The belly shell closes a small quadcopter from below and must come off for repairs. Datum, in mm: floor midway between the rotors, nose to −y, z up.
- Cover above: rim z 24.5, 35 wide outside, 32.8 inside; at the nose its edge rises in a V to z 29.9.
- Frame tabs at the corners: undersides z 21.9 at (±12.8, ±28.8), 1.6 holes through, screw bosses above from z 23.4. The posts cross the wall there, 4.4 long. A hard landing pulls each tab outward with about 25 N.
- Circuit board: 30 × 51 with a tongue to y −32, parts and aerial down to z 19.2. They give off heat.
- Switch at (0, −14): body 9 × 3.6, down to z 18.5; knob tip z 16.5, worked from outside.
- Motor leads: two of 0.8 at each of (±17.5, ±5.3), near z 22.
- Tray at the tail: underside z 25.8, with a battery catch 16 wide, underside z 25.6, that must move down 1.2 but no more than 1.5.

Yearly need: 100,000.

The switch sets the depth. With the belly's outside at z 17.6 the knob stands out 1.1 mm, enough for a fingernail. The switch body reaches into a 9.8 × 4.4 mm window.

I mould the shell in ABS with 1.1 mm walls: stiff, cheap at this volume and easy to colour.

- **Corners:** four bosses, 5.2 mm across, rise to the tabs' undersides. A 1.4 mm screw through each clamps the tab against the tray, and four screws open the craft. A rib ties each boss to the side wall against the tab's pull. It is 0.6 mm thick and 3.2 mm high; pressed with all 25 N it bears about 14 MPa, a third of what ABS stands.
- **Rim:** notches pass the posts, the motor leads and the catch. Their edges lean 3° where the mould halves shut. The catch's notch ends at z 24.2 and stops it before it is overbent.
- **Location:** four lips, 10 mm long and 1.1 mm high, stand inside the cover's skirt. Each is a row of four upright ribs that run down to the floor. Solid pads would make the side wall 2.15 mm thick and leave sink marks outside, as would ribs of 1.2 mm at the corner bosses. So these and the corner ribs are 0.6 mm thick at the foot, 55% of the wall, where up to 60% is usual against sink marks. Their sides lean 0.5°, so that the tall ones don't get too thin at the top.
- **Cooling:** eight slots of 20 × 1.8 mm lie under the board.
- **Nose:** a slide forms a decorative ring, 6.5 mm across.

CAD program (build123d, mm):

```python
"""Tub."""

from functools import cache
from math import radians, tan
from build123d import *

WALL = 1.1  # floor and sides
ROOT_R = 0.35  # the floor's inside edge is rounded by this and 0.1 more
DRAFT = 1
SHUT_DRAFT = 3  # edges of the rim's notches, where the mould's halves shut on each other
SIDES = (1, -1)
CLEAR_D = 1.6
COUNTERBORE_D = 3.2
POST_Y = 28.8
POST_L = 4.4
POST_Z = 21.9
TAB_X = 12.8
ROOT_Z = 25.8
HALF_W, SEAM_Z, BELLY_Z = 17.5, 24.5, 17.6
NOSE_Y = -44.4
CHEEK_X = 14.1
CHEEK_Y = -42
FLANK_Y = -34
TAIL_Y, TAIL_CORNER = 32.4, 1.5
LIP_Z, LIP_HALF = 29.9, 14.8  # top and half width of the V between cover and nose
DISC_D, DISC_Z, LENS_D, PUPIL_D, DISC_DEPTH = 6.5, 23.3, 5.3, 2, 0.35
BELLY_R = 1.4
CORNER_SEAT_Z = 20.2  # under the heads of the corner screws
LEAD_Y, LEAD_NOTCH_W, LEAD_NOTCH_Z = 5.3, 3.4, 20.3  # where the motor leads enter the tub
VENTS, VENT_L, VENT_W = range(-8, 21, 4), 20, 1.8
TUB_LIPS, TUB_LIP_L, TUB_LIP_H = (-17, 17), 10, 1.1  # locate the cover's skirt
TUB_LIP_RIBS = 4  # upright ribs that make up each lip
RIB_T, RIB_DRAFT = 0.6, 0.5  # at the foot; thin against sink marks outside
TRAY_Z = ROOT_Z
TRAY_HALF = 15.2
LATCH_W = 16
LATCH_ROOM = 1.6
SWITCH_Y = -14
SWITCH_L = 9
SWITCH_W = 3.6
SWITCH_GAP = 0.4


def mirrored(half):
    """The closed outline of which these points are the +x side."""
    return [*half, *[(-x, y) for x, y in reversed(half) if x]]


def flat(points, plane=Plane.XY):
    return Face(Wire.make_polygon([plane.from_local_coords(p) for p in points]))


def block(x0, x1, y0, y1, z0, z1):
    return Solid.make_box(abs(x1 - x0), abs(y1 - y0), abs(z1 - z0), Plane((min(x0, x1), min(y0, y1), min(z0, z1))))


def drafted(face, z0, z1, inset=0, draft=DRAFT, at=None):
    """A prism from z0 to z1 that narrows toward z1. At height `at` (or z0) it is the face less the inset."""
    rate, at = tan(radians(draft)) * (1 if z1 > z0 else -1), z0 if at is None else at
    shrunk = lambda by: face.outer_wire().offset_2d(-by, Kind.INTERSECTION) if abs(by) > 1e-6 else face.outer_wire()
    return Solid.make_loft([shrunk(inset + rate * (z - at)).moved(Pos(0, 0, z)) for z in (z0, z1)], ruled=True)


def oblong(x0, x1, y0, y1, radius=0):
    face = flat([(x0, y0), (x1, y0), (x1, y1), (x0, y1)])
    return face.fillet_2d(radius, face.vertices()) if radius else face


def peg(x, y, d, z0, z1, draft=DRAFT):
    """A round boss or core pin, d across at z1, which widens toward z0."""
    plane, h = Plane((x, y, z0), z_dir=(0, 0, z1 - z0)), abs(z1 - z0)
    return Solid.make_cone(d / 2 + h * tan(radians(draft)), d / 2, h, plane) if draft else Solid.make_cylinder(d / 2, h, plane)


def nose_vee():
    """Below the cover's lower edge at the nose."""
    vee = flat(mirrored([(0, LIP_Z), (LIP_HALF, SEAM_Z), (LIP_HALF, 10)]), Plane.XZ.offset(-FLANK_Y + 4))
    return Solid.extrude(vee, (0, -40, 0))


def tub_plan():
    right = [(CHEEK_X, CHEEK_Y + 0.2), (HALF_W, FLANK_Y), (HALF_W, TAIL_Y - TAIL_CORNER), (HALF_W - TAIL_CORNER, TAIL_Y)]
    sides = Wire.make_polygon(mirrored(right), close=False)
    return Face(Wire([*sides.edges(), Edge.make_three_point_arc(sides @ 1, (0, NOSE_Y), sides @ 0)]))


@cache
def tub_form(inset=0):
    """The tub as a solid, before its rim is cut. With an inset it is the room inside."""
    walls = drafted(tub_plan(), LIP_Z + 1 + inset, BELLY_Z + inset, inset, at=SEAM_Z)
    with BuildPart() as form:
        add(walls)
        floor = form.edges().group_by(Axis.Z)[0]
        if inset >= WALL:
            fillet(floor, ROOT_R + 0.1)
        else:
            fillet(floor.filter_by(lambda e: abs(e.center().X) > HALF_W - 2 and e.length > 40), BELLY_R - inset)
    return form.part


@cache
def tub_above():
    """All that lies over the tub's rim, with the notches for posts, motor leads and latch."""
    vee = nose_vee()
    with BuildPart() as above:
        add(block(-50, 50, -70, 70, SEAM_Z, 60))
        add([vee, drafted(oblong(-TRAY_HALF, TRAY_HALF, TAIL_Y - 3, 80), SEAM_Z - 1, TRAY_Z, draft=SHUT_DRAFT)], mode=Mode.SUBTRACT)
        for i in SIDES:
            for j in SIDES:
                for y, half, z in ((POST_Y, POST_L / 2 + 0.4, POST_Z), (LEAD_Y, LEAD_NOTCH_W / 2, LEAD_NOTCH_Z)):
                    add(drafted(oblong(*sorted((i * (HALF_W - 2), i * (HALF_W + 2))), j * y - half, j * y + half), SEAM_Z + 0.5, z, draft=SHUT_DRAFT, at=z))
        add(drafted(oblong(-LATCH_W / 2 - 0.5, LATCH_W / 2 + 0.5, TAIL_Y - 4, TAIL_Y + 4), TRAY_Z + 1, TRAY_Z - LATCH_ROOM, draft=SHUT_DRAFT, at=TRAY_Z))
    return above.part


def tub_hollows():
    """Formed from below: counterbores and holes of the corner screws, the window of the switch, and vents."""
    holes = [peg(i * TAB_X, j * POST_Y, d, BELLY_Z, z) for i in SIDES for j in SIDES for d, z in ((COUNTERBORE_D, CORNER_SEAT_Z), (CLEAR_D, POST_Z))]
    x, y = SWITCH_L / 2 + SWITCH_GAP, SWITCH_W / 2 + SWITCH_GAP
    holes.append(drafted(oblong(-x, x, SWITCH_Y - y, SWITCH_Y + y, 0.5), BELLY_Z, BELLY_Z + WALL))
    return holes + [drafted(oblong(-VENT_L / 2, VENT_L / 2, y - VENT_W / 2, y + VENT_W / 2, 0.5), BELLY_Z, BELLY_Z + WALL) for y in VENTS]


def nose_disc():
    """The ring round the blank lens, and its pupil."""
    front, depth = Plane.XZ.offset(-NOSE_Y + 1).shift_origin((0, NOSE_Y - 1, DISC_Z)).reverse(), 1 + DISC_DEPTH + 0.1
    return [Solid.make_cylinder(DISC_D / 2, depth, front) - Solid.make_cylinder(LENS_D / 2, depth, front), Solid.make_cone(PUPIL_D / 2 + 0.4, PUPIL_D / 2 - 0.2, depth, front)]


@cache
def make_tub():
    outside, inside, between, above, hollows, disc = tub_form(), tub_form(WALL), tub_form(WALL / 2), tub_above(), tub_hollows(), nose_disc()
    floor, inner = BELLY_Z + WALL / 2, HALF_W - WALL
    with BuildPart() as tub:
        add(outside)
        add([inside, above], mode=Mode.SUBTRACT)
        add(drafted(oblong(-DISC_D / 2 - 1, DISC_D / 2 + 1, NOSE_Y, NOSE_Y + WALL + 0.55), floor, DISC_Z + DISC_D / 2 + 0.8, at=DISC_Z) & between)  # backs the disc
        for i in SIDES:
            for j in SIDES:
                add(peg(i * TAB_X, j * POST_Y, COUNTERBORE_D + 2, floor, POST_Z))
                add(drafted(oblong(*sorted((i * TAB_X, i * (HALF_W + 1))), j * POST_Y - RIB_T / 2, j * POST_Y + RIB_T / 2), floor, POST_Z, draft=RIB_DRAFT) & between)
            for y in TUB_LIPS:
                for k in range(TUB_LIP_RIBS):
                    mid = y + (TUB_LIP_L - RIB_T) * (k / (TUB_LIP_RIBS - 1) - 0.5)
                    rib = drafted(oblong(*sorted((i * (inner - 1.05), i * (inner + 0.3))), mid - RIB_T / 2, mid + RIB_T / 2), floor, SEAM_Z + TUB_LIP_H, draft=RIB_DRAFT)
                    add(rib - block(i * (inner - 0.1), i * 20, -40, 40, SEAM_Z, 40))
        for cut in (*hollows, *disc):
            add(cut, mode=Mode.SUBTRACT)
    return tub.part


result = make_tub()
```
